This carrier holds two spray nozzles at the foot of a drone's hanging stem.

1. The stem is a tube with a 15 mm bore. The carrier closes its lower end, and can use 20 mm of the bore. A 3.2 mm hole in one side of the stem, 10 mm above its end, is for a 2.9 mm thread-forming screw.
2. The nozzles point down, 75 mm either side of the stem's axis, on a line square to the stem's screw. Each has an M10 × 1 thread, 12 mm long, and a shoulder that seats 34 mm below the stem's end. A 6 mm hose enters each nozzle from above.
3. A nozzle tip, 87 mm below its seat, may catch the crop with 20 N from any side.
4. Spray chemicals wet it all day.
5. The workshop's moulds open straight, with no slides.

We need 2,000 a year.

At 2,000 a year a simple mould pays, and glass-filled nylon is stiff enough for a thin-walled arm. The mould parts along the lower edge, so everything is open upward or downward.

A plug, 14.9 mm across and 20 mm long, fits the stem's bore. It tapers slightly to leave the mould, and is cored so that it doesn't sink. From it, two arms fall 22 mm to the nozzles. They are channels, 18 to 19 mm wide with the draft and 12 mm high with 2.5 mm walls, open below.

The ends stay thick, to give the nozzles 12 mm of M10 thread. Their holes are cored small, then drilled and tapped. The 2.3 mm pilot across the plug is drilled.

An open channel is weak in twist. A 20 N snag about 93 mm below an arm's middle gives 1.9 N m and about 24 MPa of shear. That should hold, but I would test it on wet nylon.

The part in FreeCAD (millimetres):

```python
"""Drop fork."""

import math
import FreeCAD as App
import Part
from FreeCAD import Vector

DRAFT = 1
STEM_D = 18
STEM_PLUG_D = 14.9
STEM_PLUG_L = 20
STEM_SCREW_PILOT = 2.3
FORK_HALF, FORK_W, FORK_H, FORK_FALL, FORK_WALL = 75, 18, 12, 22, 2.5
NOZZLE_THREAD = 10


def rounded(x, y, r, z):
    """A rounded rectangle at height z, from its half sizes and corner radius."""
    arcs = [
        Part.makeCircle(r, Vector(sx * (x - r), sy * (y - r), z), Vector(0, 0, 1), start, start + 90)
        for sx, sy, start in ((1, 1, 0), (-1, 1, 90), (-1, -1, 180), (1, -1, 270))
    ]
    edges = []
    for arc, following in zip(arcs, arcs[1:] + arcs[:1]):
        edges += [arc, Part.makeLine(arc.Vertexes[-1].Point, following.Vertexes[0].Point)]
    return Part.Wire(edges)


def turned(profile):
    """A solid of revolution from (radius, z) corners."""
    points = [Vector(r, 0, z) for r, z in profile]
    return Part.Face(Part.makePolygon(points + points[:1])).revolve(Vector(0, 0, 0), Vector(0, 0, 1), 360)


def fork_line(z):
    """The fork's roof line along y, moved by z."""
    half = [(STEM_D / 2 + 1, z), (FORK_HALF - FORK_W / 2, z - FORK_FALL), (FORK_HALF + 60, z - FORK_FALL)]
    return [(-y, h) for y, h in reversed(half)] + half


def fork_body(wall=0):
    """The fork as a solid, or the channel under it."""
    low, length = -FORK_FALL - FORK_H - 1, FORK_HALF + FORK_W / 2 if not wall else FORK_HALF - FORK_W / 2 + 2 * wall
    x, y, r = FORK_W / 2 + 0.6 - wall, length - wall, (4 if wall else 8) - wall
    inset = (1 - low) * math.tan(math.radians(DRAFT))
    body = Part.makeLoft([rounded(x, y, r, low), rounded(x - inset, y - inset, r - inset, 1)], True, True)

    outline = fork_line(-FORK_H - bool(wall)) + fork_line(-wall)[::-1]
    points = [Vector(-FORK_W, y, z) for y, z in outline]
    band = Part.Face(Part.makePolygon(points + points[:1])).extrude(Vector(2 * FORK_W, 0, 0))
    body = body.common(band)
    if not wall:
        r = STEM_PLUG_D / 2  # the plug that the stem is pushed over
        plug = turned([(0, 0), (r, 0), (r - 0.18, STEM_PLUG_L - 0.6), (r - 0.8, STEM_PLUG_L), (0, STEM_PLUG_L)])
        body = body.fuse(plug).removeSplitter()
    return body


def fork_moulding():
    fork = fork_body().cut(fork_body(FORK_WALL))
    return fork.cut(Part.makeCone(4.7, 4.3, STEM_PLUG_L, Vector(0, 0, -FORK_WALL)))


fork = fork_moulding()
for s in (1, -1):
    fork = fork.cut(Part.makeCylinder(NOZZLE_THREAD / 2, FORK_H, Vector(0, s * FORK_HALF, -FORK_FALL - FORK_H)))
fork = fork.cut(Part.makeCylinder(STEM_SCREW_PILOT / 2, STEM_D, Vector(-STEM_D / 2, 0, STEM_PLUG_L / 2), Vector(1, 0, 0)))

result = fork.removeSplitter()
Part.show(result)
```
